Each of the two hinges of a rack console's lid needs a fixed post that holds its shaft: 60,000 a year. All sizes are from the hinge axis, which runs sideways.

The post stands on a steel foot 26.4 mm below the axis, where an M4 screw comes up 1.8 mm in front of it and goes 7 mm into the post. Behind it, the chassis wall's inner face is 5.8 mm from the axis, and the post is lowered past that wall's edge. An M3 screw comes through the wall 18.9 mm below the axis and goes 4.6 mm into the post; another, 5.4 mm below, holds a plastic cover, which goes over the post and leaves 5.85 mm round the axis and 6.2 mm outboard of the post's middle. The deck's slot leaves 6.2 mm in front and 4.7 mm outboard of the post's middle. The shaft's knurl, 5.06 mm in diameter and 11.5 long, is pressed in and must not turn under 2.5 N m, either way.

The post is zinc, die-cast, because one shot gives the eye, the foot and the rounded top, and the metal taps well.

It is 8 mm thick and 11.6 mm deep, so its back lies flat against the chassis wall. At the eye a hub widens it to 12 mm, enough for the whole knurl. The eye is cored and reamed to 5 mm, which leaves 0.06 mm of press.

The weakest section is at an M3 hole, where 5 mm of the thickness remains: 2.5 N m over 5 x 11.6² / 6 = 112 mm³ gives 22 MPa, low for zinc.

Between the two cross holes, a round pocket from each side leaves a 2.4 mm web and evens out the casting's thickness. An 0.8 mm chamfer at the rear of the foot leads the post past the wall's edge. The M4 thread is 8.5 mm deep, but only its first 6 mm are whole, because the lower M3 hole crosses it above them. That is 1.5 diameters, enough in zinc. The M4 screw's tip stands 1 mm into the crossing, and the M3 screw ends 1 mm short of it, so a longer M3 screw must not be used there.

The part in OpenSCAD (millimetres):

```openscad
// Hinge post. Stands on its foot, passes the deck and holds the shaft

$fn = 96;
eps = 0.01;

SIDES = [1, -1];
HEIGHT = 42.3;
SHEET = 1;
TRAY_Y = 2.6;
TRAY_Z = 2.5;
FLOOR = TRAY_Z + SHEET;
TRAY_INSIDE = TRAY_Y + SHEET;
AXIS_Y = 9.4;
LID_R = 8.4;
AXIS_Z = HEIGHT - LID_R;
UPPER_SCREW_Z = 28.5;
LOWER_SCREW_Z = 15;
POST_T = 8;
POST_HUB = 12;
POST_BORE = 5;
POST_R = AXIS_Y - TRAY_INSIDE;
FOOT_T = 4;
POST_SCREW_Y = 11.2;

POST_FOOT = FLOOR + FOOT_T - AXIS_Z;

module post_profile() {
    circle(r = POST_R);
    polygon([
        [-POST_R, 0],
        [-POST_R, POST_FOOT + 0.8],
        [-POST_R + 0.8, POST_FOOT],  // leads it past the tray's rear wall
        [POST_R, POST_FOOT],
        [POST_R, 0],
    ]);
}

// Widest in the middle, drafted towards both sides
module post() {
    rotate([90, 0, 90])
        hull() {
            linear_extrude(eps, center = true)
                post_profile();
            for (s = SIDES)
                translate([0, 0, s * (POST_T - eps) / 2])
                    linear_extrude(eps, center = true)
                        offset(delta = -POST_T / 2 * tan(0.6))
                            post_profile();
        }
}

module hub() {
    h = (POST_HUB - POST_T) / 2;
    translate([0, 0, POST_T / 2 - eps])
        cylinder(h = h + eps, r1 = 10 / 2 + eps * tan(3), r2 = 10 / 2 - h * tan(3));
}

module pocket() {
    depth = POST_T / 2 - 1.2;
    translate([0, 0, 1.2])
        cylinder(h = depth + eps, r1 = 6.5 / 2 - depth * tan(3), r2 = 6.5 / 2 + eps * tan(3));
}

module hinge_post_body() {
    difference() {
        union() {
            post();
            for (s = SIDES)
                rotate([0, s * 90, 0])
                    hub();
        }
        for (s = SIDES)
            translate([0, 0, -12])
                rotate([0, s * 90, 0])
                    pocket();
    }
}

module bore() {
    rotate([0, 90, 0])
        cylinder(h = 2 * POST_HUB, d = POST_BORE, center = true);
}

module cross_screws() {
    for (z = [UPPER_SCREW_Z, LOWER_SCREW_Z])
        translate([0, 0, z - AXIS_Z])
            rotate([90, 0, 0])
                cylinder(h = 2 * POST_HUB, d = 3, center = true);
}

module foot_screw() {
    y = POST_SCREW_Y - AXIS_Y;
    translate([0, y, POST_FOOT - eps]) {
        cylinder(h = 8.5 + eps, d = 4);
        cylinder(h = 10 + eps, d = 3.3);
    }
}

difference() {
    hinge_post_body();
    bore();
    cross_screws();
    foot_screw();
}
```
